The canopy closes the nose of a folding camera drone from above. Datum, in mm: the ground under the rotor pattern's middle; x left, y aft, z up.

- Edge at z 53, on the body's rim except over the arms' openings, through (0, −109.6), (±17, −107), (±30.6, −94), (±40.7, −47), (±39.3, −42.5), (±29.6, −35.6), (±27.8, −31.2), (±23.1, −27.5).
- Meets the deck at y −24, whose creases are at x ±16.5, z 66.8.
- Body's 1.9 holes: (±30.5, −70) at z 43.6; (±15, −28.6) at z 59.
- Guides the arms' 7.0 journals at (±33.4, −50.3), z 52.9 to 55.2: 28 N sideways, 2.6 N up.
- Seats a scanner's foot, 21.2 wide, corners rounded to radius 5, y −58.8 to −34.1, at z 61.6. Its 8.9 x 3.3 socket is at y −39.4; the socket board's face is at z 54.1, holes at x ±6.5.
- Satellite board's face at z 55.9, holes (±12, −72).
- Outdoors; 30,000 a year.

The canopy is a roof and a bearing at once, so I want one stiff shell. It is injection moulded in PC-ABS with 1.3 mm walls, parted at its rim and painted.

The arms' journals run in two bosses hanging from the roof, bored 7.08 mm with about 1.4 mm of wall. Their lower faces take the arms' lift. A fully round boss would stand only 0.2 mm from the side wall, and leave the mould's core a sliver of steel that thin and 1.8 mm high. So each boss has a flat facing that wall, 4.3 mm from the bore's axis; this leaves about 0.8 mm of boss and 0.8 mm of steel. The arms' lift presses the journals inward, away from the flats. Four posts reach down to the body's holes, so the screws come from below and none shows on top.

The scanner's foot stands in a recess, about 2 mm deep in front and 5 mm behind because the roof climbs. It has about 0.12 mm of play at the front and sides, so the recess takes sideways knocks that would otherwise bend the plug. The socket board and the satellite board hang from posts of their own.

The rear end is open toward the deck, and the side walls' inner edges lean 3° there so that the mould's core can shut off against them.

CAD program (CadQuery, mm):

```python
"""Canopy."""

from math import cos, radians, sin, tan
import cadquery as cq

WALL = 1.3
DRAFT, SHUT_OFF = 1.0, 3.0  # edges along which the parting climbs lean more
CORNER = 0.6
PILOT = 1.3
BOSS = 3.6
RIM_Z = 53.0
DECK_Y = -24.0
NOSE = [(0, -109.6, 80), (17, -107, 3), (30.6, -94, 3)]
SHOULDER = [(40.7, -47, 5), (39.3, -42.5, 3)]
WAIST = [(29.6, -35.6, 4), (27.8, -31.2, 3), (23.1, -27.5)]
NOSE_FLOOR = 42.3
CANOPY_ROWS = [(-113, 17.5, 53.8, 3, 0.7, 2.8), (-101, 17.4, 56.4, 7, 0.8, 2.6), (-89, 17.3, 58.7, 12, 0.8, 2.2), (-77, 17.2, 60.7, 17, 0.7, 1.8), (-65, 17.1, 62.4, 19, 0.55, 1.4),
               (-54, 17, 63.9, 20, 0.5, 1.1), (-43, 16.8, 65.2, 23, 0.4, 0.9), (-33, 16.6, 66.2, 30, 0.3, 0.8), (-23, 16.5, 66.9, 38, 0.3, 0.8)]
CROWN = 0.7
CANOPY_SCREW, CANOPY_REAR_SCREW, CANOPY_SEAT = (30.5, -70), (15, -28.6), 59.0
FRONT = dict(pivot=(33.4, -50.3), z=34.4, root=(9.8, 18.0))
BARREL = 7.0
JOURNAL_TOP = 11.0
SHIM_T = 0.4
RING_FLAT = 4.3  # from the arm's pivot; leaves the mould's core 0.8 of steel beside the side wall
TURRET_Y = -50.0
TURRET_Z = 61.6
PEDESTAL_FOOT = (10.6, -8.8, 16.5)
USB_SOCKET = (8.94, 3.26)
USB_Y = 10.6
USB_SCREW = 6.5
USB_SOCKET_Z = TURRET_Z - 7.5
TURRET_SCREWS = [(side * USB_SCREW, USB_Y) for side in (1, -1)]
GPS_Y, GPS_SCREW, GPS_Z = -72.0, 12.0, 55.1


def corners(points):
    """Each corner with the directions into it and out of it."""
    for a, p, b in zip(points[-1:] + points, points, points[1:] + points[:1]):
        here = cq.Vector(p[0], p[1])
        yield p, (here - cq.Vector(a[0], a[1])).normalized(), (cq.Vector(b[0], b[1]) - here).normalized()


def outline(points, z):
    """A closed wire at height z through corners (x, y) or (x, y, radius)."""
    bends = []
    for p, u, v in corners(points):
        corner, radius = cq.Vector(p[0], p[1]), p[2] if len(p) > 2 else 0
        if radius:
            half = u.getAngle(v) / 2
            reach = radius * tan(half)
            middle = corner + (v - u).normalized() * (radius / cos(half) - radius)
            bends.append([corner - u * reach, middle, corner + v * reach])
        else:
            bends.append([corner])
    first = bends[0][-1]
    sketch = cq.Workplane("XY", origin=(0, 0, z)).moveTo(first.x, first.y)
    for start, *arc in bends[1:] + bends[:1]:
        sketch = sketch.lineTo(start.x, start.y)
        if arc:
            sketch = sketch.threePointArc((arc[0].x, arc[0].y), (arc[1].x, arc[1].y))
    return sketch.close().val()


def flipped(points, side=-1):
    return [(side * p[0], *p[1:]) for p in points]


def both(points):
    """The whole outline from its left half."""
    return points + flipped([p for p in points if p[0]])[::-1]


def pairs(*points):
    return [(side * x, y) for x, y in points for side in (1, -1)]


def oblong(x0, x1, y0, y1, radius=0):
    return [(x0, y0, radius), (x1, y0, radius), (x1, y1, radius), (x0, y1, radius)]


def inset(points, by):
    """The outline moved inward."""
    turn = 1 if sum(a[0] * b[1] - b[0] * a[1] for a, b in zip(points, points[1:] + points[:1])) > 0 else -1
    moved = []
    for p, u, v in corners(points):
        shift = cq.Vector(-u.y - v.y, u.x + v.x) * (turn * by / (1 + u.dot(v)))
        radius = max(p[2] - by * turn * (1 if u.cross(v).z > 0 else -1), 0.4) if len(p) > 2 and p[2] else 0
        moved.append((p[0] + shift.x, p[1] + shift.y, radius))
    return moved


def polar(radius, angle, centre=(0, 0)):
    return centre[0] + radius * cos(radians(angle)), centre[1] + radius * sin(radians(angle))


def lean(height, angle=DRAFT):
    return height * tan(radians(angle))


def prism(points, z0, z1, taper=DRAFT):
    """The outline at z0, extended to z1 and narrowing on its way by the draft."""
    far = inset(points, lean(abs(z1 - z0), taper))
    return cq.Solid.makeLoft([outline(points, z0), outline(far, z1)], True)


def peg(at, d, z0, z1, taper):
    """A round boss of diameter d at z0, narrowing toward z1 by the draft."""
    height = abs(z1 - z0)
    return cq.Solid.makeCone(d / 2, d / 2 - lean(height, taper), height, cq.Vector(*at, z0), cq.Vector(0, 0, z1 - z0))


def turned(profile, at):
    """The profile (radius, z) revolved about z."""
    solid = cq.Workplane("XZ").polyline(profile).close().revolve(360, (0, 0, 0), (0, 1, 0)).val()
    return solid.moved(cq.Location((*at, 0)))


def post(at, root, tip, d=BOSS):
    """A screw boss, d across at its tip."""
    return peg(at, d + 2 * lean(abs(tip - root), 0.6), root, tip, 0.6)


def pilot(at, mouth, floor, d=PILOT, taper=0.6):
    """The cored hole for a thread-forming screw, with its lead-in; d holds 2 above the mouth."""
    wide, narrow = d / 2 + lean(1.8, taper), d / 2 - lean(floor - mouth - 2, taper)
    return turned([(0, mouth - 0.1), (wide + 0.3, mouth - 0.1), (wide, mouth + 0.2), (narrow, floor), (0, floor)], at)


CANOPY_PLAN = both(NOSE + SHOULDER + WAIST + [(23.1, DECK_Y - 0.15)])


def roof(rows, wall=0.0):
    """The canopy's creased top, or its inside."""
    sections = []
    for y, x, z, slope, step, ribbon in rows:
        x, z = x - lean(wall, slope / 2), z - wall
        far = polar(31, -slope, (x, z))
        half = [(x - ribbon, y, z - step), (x, y, z), (far[0], y, far[1]), (far[0], y, 10)]
        ends = [cq.Vector(*p) for p in half + flipped(half)[::-1]]
        crown = cq.Edge.makeThreePointArc(ends[-1], cq.Vector(0, y, z - step + CROWN), ends[0])
        sections.append(cq.Wire.assembleEdges([crown, *(cq.Edge.makeLine(a, b) for a, b in zip(ends, ends[1:]))]))
    return cq.Solid.makeLoft(sections)


def pivot_ring(arm, side, top):
    """The upper bearing of an arm and its bore."""
    at, z, r = flipped([arm["pivot"]], side)[0], arm["z"] + arm["root"][1] + SHIM_T + 0.1, BARREL / 2 + 0.04
    end = arm["z"] + arm["root"][0] + JOURNAL_TOP + 0.15
    return post(at, top, z, BARREL + 2.8), turned([(0, z - 0.1), (r + 0.3, z - 0.1), (r, z + 0.2), (r, end), (0, end)], at)


def beside_ring(side):
    """What the flat takes off an arm's bearing, parallel to the side wall."""
    (x0, y0, _), (x1, y1, _) = NOSE[-1], SHOULDER[0]
    facing = cq.Plane(origin=(side * FRONT["pivot"][0], FRONT["pivot"][1], 0), xDir=(side * (y1 - y0), x0 - x1, 0), normal=(0, 0, 1))
    return prism(oblong(RING_FLAT, 9, -6, 6), RIM_Z - 1, 66, 0.6).moved(facing.location)


def pedestal_plan(size, gap=0.0):
    half, front, back = size
    return oblong(-half - gap, half + gap, front - gap, back + gap, 5 + gap)


def usb_section(size, gap=0.0):
    half, deep = size[0] / 2 + gap, size[1] / 2 + gap
    return oblong(-half, half, USB_Y - deep, USB_Y + deep, deep - 0.1)


def canopy_mouth():
    """The open rear end, where the side walls' inner edges lean more."""
    half = WAIST[-1][0] - WALL + 0.3 + lean(1, SHUT_OFF)
    return prism(oblong(-half, half, DECK_Y - 2, DECK_Y + 4), RIM_Z - 1, 69, SHUT_OFF)


def make_canopy():
    room = inset(both(NOSE + SHOULDER + WAIST + [(23.1, DECK_Y + 0.3)]), WALL)
    turret = cq.Location((0, TURRET_Y, 0))
    hollow = prism(inset(room, -lean(1)), RIM_Z - 1, 69).fuse(canopy_mouth()).intersect(roof(CANOPY_ROWS, WALL))
    canopy = cq.Workplane(obj=prism(CANOPY_PLAN, RIM_Z, 69)).intersect(roof(CANOPY_ROWS)).cut(hollow)

    # Turret socket, arm bearings and bosses
    inside = [prism(pedestal_plan(PEDESTAL_FOOT, 1.5), 68, TURRET_Z - WALL).moved(turret)]
    inside += [post(at, 66, NOSE_FLOOR + WALL) for at in pairs(CANOPY_SCREW)] + [post(at, 68, CANOPY_SEAT) for at in pairs(CANOPY_REAR_SCREW)]
    inside += [post(at, TURRET_Z - 0.5, USB_SOCKET_Z).moved(turret) for at in TURRET_SCREWS]
    inside += [post(at, 66, GPS_Z + 0.8) for at in pairs((GPS_SCREW, GPS_Y))]
    inside += [pivot_ring(FRONT, side, 64)[0].cut(beside_ring(side)) for side in (1, -1)]
    under_skin = roof(CANOPY_ROWS, WALL / 2)
    for feature in inside:
        canopy = canopy.union(feature.intersect(under_skin))

    # The socket's walls meet the inside of the roof in a rounded corner
    reach = PEDESTAL_FOOT[0] + 1.8
    around_socket = cq.selectors.BoxSelector((-reach, TURRET_Y - 11, TURRET_Z - 0.5), (reach, TURRET_Y + 19, 66), boundingbox=True)
    canopy = canopy.edges(around_socket).fillet(CORNER)

    holes = [prism(pedestal_plan(PEDESTAL_FOOT, 0.25), 69, TURRET_Z).moved(turret)]
    holes += [pivot_ring(FRONT, side, 64)[1] for side in (1, -1)]
    holes += [pilot(at, USB_SOCKET_Z, USB_SOCKET_Z + 5).moved(turret) for at in TURRET_SCREWS]
    holes += [prism(usb_section(USB_SOCKET, 0.12), TURRET_Z - WALL - 0.1, TURRET_Z + 0.1, 0).moved(turret)]
    holes += [pilot(at, NOSE_FLOOR + WALL, NOSE_FLOOR + 9) for at in pairs(CANOPY_SCREW)]
    holes += [pilot(at, CANOPY_SEAT, CANOPY_SEAT + 5.4) for at in pairs(CANOPY_REAR_SCREW)]
    holes += [pilot(at, GPS_Z + 0.8, GPS_Z + 5) for at in pairs((GPS_SCREW, GPS_Y))]
    for hole in holes:
        canopy = canopy.cut(hole)
    return canopy


result = make_canopy()
```
